The rotor core of an 8-pole servo motor is stacked from 0.5 mm sheets, 90 mm in all, on a knurled shaft seat 45.08 mm across.

It carries magnets in two rows of eight, each row 45 mm long. A magnet is 34 mm wide, flat underneath, 4.5 mm thick at its crown, and its rounded top must lie 51 mm from the axis. The second row has to stand 2.5 degrees round from the first, to smooth the torque. I want a single sheet for both rows, and a pack that can be handled before it goes on the shaft.

Peak torque is 54 N m and speed 2000 rpm. A band is wound over the magnets later, so nothing may stand out beyond them. We use 180 sheets a motor, or 900,000 a year.

One sheet for two rows means that the offset must come from turning it over. I punch eight vents of 8 mm on a 33 mm radius, 1.25 degrees off the middles of the poles. With the second row's sheets reversed and the vents lined up again, the poles stand 2.5 degrees apart. Two spring pins of 8 mm through opposite vents hold that angle and make a pack of the sheets.

The magnets need flats 51 - 4.5 = 46.5 mm from the axis. Each flat is 34.4 mm wide, 0.2 mm of play a side, between low ears that place the magnet while its glue sets. The ears end at 100.8 mm diameter, below the magnets' 102, so the band touches magnets only.

The bore is 45 mm, a press fit on the knurl. Between bore and vent 6.5 mm of steel remain, and 9.5 mm under the flats. At this number the sheets are stamped in a progressive die from M400-50A.

CAD program (CadQuery, mm):

```python
"""Rotor lamination."""

import cadquery as cq

SHEET = 0.5
POLES = 8
ROW_SKEW = 2.5
ROTOR_FLAT = 46.5
ROTOR_EAR_D = 100.8
ROTOR_BORE = 45
MAGNET_W = 34
MAGNET_PLAY = 0.4
VENT_D, VENT_R, VENT_ANGLE = 8, 33, ROW_SKEW / 2  # off the poles' middles: the second row's sheets are turned over, and two pins through the vents set the skew

lamination = (
    cq.Workplane("XY")
    .circle(ROTOR_EAR_D / 2)
    .extrude(SHEET)
    .faces(">Z")
    .workplane(origin=(0, 0, 0))
    .polarArray(ROTOR_FLAT + 5, 0, 360, POLES)  # a flat for each magnet, between low ears
    .rect(10, MAGNET_W + MAGNET_PLAY)
    .cutThruAll()
    .faces(">Z")
    .workplane(origin=(0, 0, 0))
    .polarArray(VENT_R, VENT_ANGLE, 360, POLES)
    .hole(VENT_D)
    .faces(">Z")
    .workplane(origin=(0, 0, 0))
    .hole(ROTOR_BORE)
)

result = lamination
```
